On the right shank, the corner of an aluminium rib sticks out past the plastic cover just below the knee. Hide it, and take the knocks there.

Measure A along the shank from the knee's axis, B toward the shank's back, and C inboard from the inboard face of the shank's spar. The rib fills A 52 to 201, B 7.7 to 17.3 and C 0 to 12.7. The inner cover ends in a sloping face through A 24, B 22 and A 122, B -12; the rib's corner stands out in front of it. The face leans back by 1.5 degrees along C, from 0.3 mm behind that line at the spar. Round the rib it is open, from A 46 to 100 and as far as C 13.2. Your part sits on that face. The knee folds until the thigh lies at 30 degrees to the shank, in front of this spot, so stay close to the slope. The thigh's near face lies 28 to 29 mm from the line through its hip and knee axes. The spar moves with the part, but don't touch it.

It carries no load. Expect gravel, dust and splashes. 2,000 a year.

The guard is a hollow wedge, moulded in black PC-ABS with 1.6 mm walls. It is open toward the spar and toward the sloping face, so the mould needs only two halves, with 3 degrees of draft along C on the walls and 1.5 on the edges that meet the slope.

It starts 0.3 mm from the spar and is 19.15 mm deep. Inside, that leaves 5 mm beyond the end of the rib. The side that meets the cover is trimmed to the slope, with 0.05 mm for adhesive.

The front runs at 29 degrees to the shank where the thigh comes closest, nearly parallel to the folded thigh. From there it flattens, and it ends about 107 mm from the knee's axis. The corners of the outline are rounded, with a radius of 3.5 mm near the spar.

The front has little room between the folded thigh and the rib. The centres of its two corners lie at A 41, B 13.8 and at A 76, B -5.6, which leaves 1 mm to the thigh's cover at full fold and 1.2 mm to the rib. With them further forward, at B 12.5 and -6, the corner nearest the knee would overlap the thigh's cover by 0.1 mm.

CAD program (build123d, mm):

```python
"""Right knee guard. x is A. The part is drawn as the left guard, with y as B, and then mirrored, so in the result y is -B.
z runs outboard: the inboard face of the shank's spar, C 0, is at z = 111.45, and C runs toward -z."""

import functools
import math
from collections import namedtuple
from build123d import *

PLATE = 6.35
WALL = 1.6
SEAM = 0.3
FILM = 0.05
DRAFT = 1.5
RIB_DRAFT = 0.6
Drive = namedtuple("Drive", "od stator gap bore rim coils rated peak sun speed")  # N m at the motor; degrees a second at the output
LARGE = Drive(od=78, stator=70, gap=51, bore=40, rim=2, coils=20, rated=0.75, peak=2.1, sun=12, speed=860)
OUTPUT_Z = 60
Sleeve = namedtuple("Sleeve", "bore od z0 z1 seat foot rear")
HIP_SLEEVE = Sleeve(bore=LARGE.od, od=85, z0=30, z1=87, seat=44.5, foot=55, rear=44)
HINGE_PIN = 12
HINGE_BUSH = (14, 6, 20)
END_PLAY = 0.1
BUSH_WALL = (HINGE_BUSH[0] - HINGE_PIN) / 2
SPAR_GAP = BUSH_WALL + END_PLAY
THIGH_SPAR_Z = HIP_SLEEVE.rear + OUTPUT_Z
SHANK_SPAR_Z = THIGH_SPAR_Z + PLATE + SPAR_GAP
SHANK_SEAM = SHANK_SPAR_Z + PLATE - SEAM / 2
KNEE_CLEAR, SHANK_CUT = (-4, 8, 37), [(24, 22), (122, -12)]  # the covers hug this circle round the thigh's end, and are sloped off for the folded thigh
KNEE_GUARD, GUARD_Z = [(43, 24, 3.5), (41, 13.8, 3.5), (76, -5.6, 3.5), (103.5, -7, 3.5), (107.5, 2, 3.5)], 92  # its front passes between the folded thigh and the rib
CUT = Mode.SUBTRACT


def belt(circles):
    """The outline that a belt takes round circles (x, y, r), anticlockwise; it runs round the other side of those with a negative radius."""
    runs = []
    for (x0, y0, r0), (x1, y1, r1) in zip(circles, [*circles[1:], circles[0]]):
        way = math.atan2(y1 - y0, x1 - x0) - math.asin((r1 - r0) / math.hypot(x1 - x0, y1 - y0))
        runs.append([Vector(x + r * math.sin(way), y - r * math.cos(way)) for x, y, r in ((x0, y0, r0), (x1, y1, r1))])
    edges = []
    for (a, b), (c, _) in zip(runs, [*runs[1:], runs[0]]):
        edges += [Edge.make_line(a, b)] + ([Edge.make_tangent_arc(b, b - a, c)] if (c - b).length > 1e-6 else [])
    return Face(Wire(edges))


def polygon(points):
    return Face(Wire.make_polygon(points))


def grown(circles, by):
    return [(x, y, r + by) for x, y, r in circles]


def lean(run, angle):
    return abs(run) * math.tan(math.radians(angle))


def lofted(levels, on=Plane.XY):
    """Through belts round circles, each level (z, circles)."""
    return Solid.make_loft([on.offset(z) * belt(circles).outer_wire() for z, circles in levels], ruled=len(levels) == 2)


def tapered(circles, z0, z1, angle=DRAFT, on=Plane.XY):
    """The belt round the circles at z0, with draft toward z1; it widens if the angle is negative."""
    return lofted([(z0, circles), (z1, grown(circles, -lean(z1 - z0, angle)))], on)


def post(d, z0, z1, x=0, y=0, on=Plane.XY, angle=RIB_DRAFT):
    """d across at z0, and thicker toward z1."""
    return Solid.make_cone(d / 2, d / 2 + lean(z1 - z0, angle), abs(z1 - z0), Plane(on * Pos(x, y, z0) * Rot(180 * (z1 < z0), 0, 0)))


def layer(z0, z1, on=Plane.XY):
    return prism(polygon([(-FAR, -FAR), (FAR, -FAR), (FAR, FAR), (-FAR, FAR)]), *sorted((z0, z1)), on)


def prism(face, z0, z1, on=Plane.XY):
    return Solid.extrude(on.offset(z0) * face, on.z_dir * (z1 - z0))


FAR = 500
Shell = namedtuple("Shell", "skin rooms beyond posts sinks slides notches", defaults=((), (), (), ()))


def moulded(shell):
    with BuildPart() as piece:
        add(shell.skin)
        add(shell.beyond + [*shell.rooms, *shell.notches] - shell.posts, mode=CUT)
        for hole in (*shell.sinks, *[steel for _, steel in shell.slides]):
            add(hole, mode=CUT)
    return piece.part


INNER = -1


def knee_end(wall, way):
    """All that the shank's covers leave free for the thigh."""
    (x0, y0), (x1, y1) = SHANK_CUT
    x, y, r = KNEE_CLEAR
    fall, z0, z1 = (y0 - y1) / (x1 - x0), SHANK_SEAM - way * 2, SHANK_SEAM + way * 45
    slope = [(-20, -60, 1), (x1 + 60, -60, 1), (x1 + 60, y1 - 60 * fall - 1, 1), (-20, y0 + fall * (x0 + 20) - 1, 1)]
    return [tapered(grown(slope, wall), z0, z1, -DRAFT), post(2 * (r + wall), z0, z1, x, y, angle=DRAFT)]


def knee_guard():
    """A wedge on the shank's sloping end; it covers the spar's rib."""
    top = SHANK_SPAR_Z - SEAM
    slope = knee_end(-FILM, INNER)[0]
    return Shell(tapered(KNEE_GUARD, top + 1, GUARD_Z, 2 * DRAFT), [tapered(grown(KNEE_GUARD, -WALL), top + 1, GUARD_Z + WALL, 2 * DRAFT), layer(0, FAR) - slope], layer(top, FAR))


@functools.cache
def make_left_knee_guard():
    return moulded(knee_guard())


left = make_left_knee_guard()

with BuildPart() as right:
    add(left.mirror(Plane.XZ))

result = right.part
```
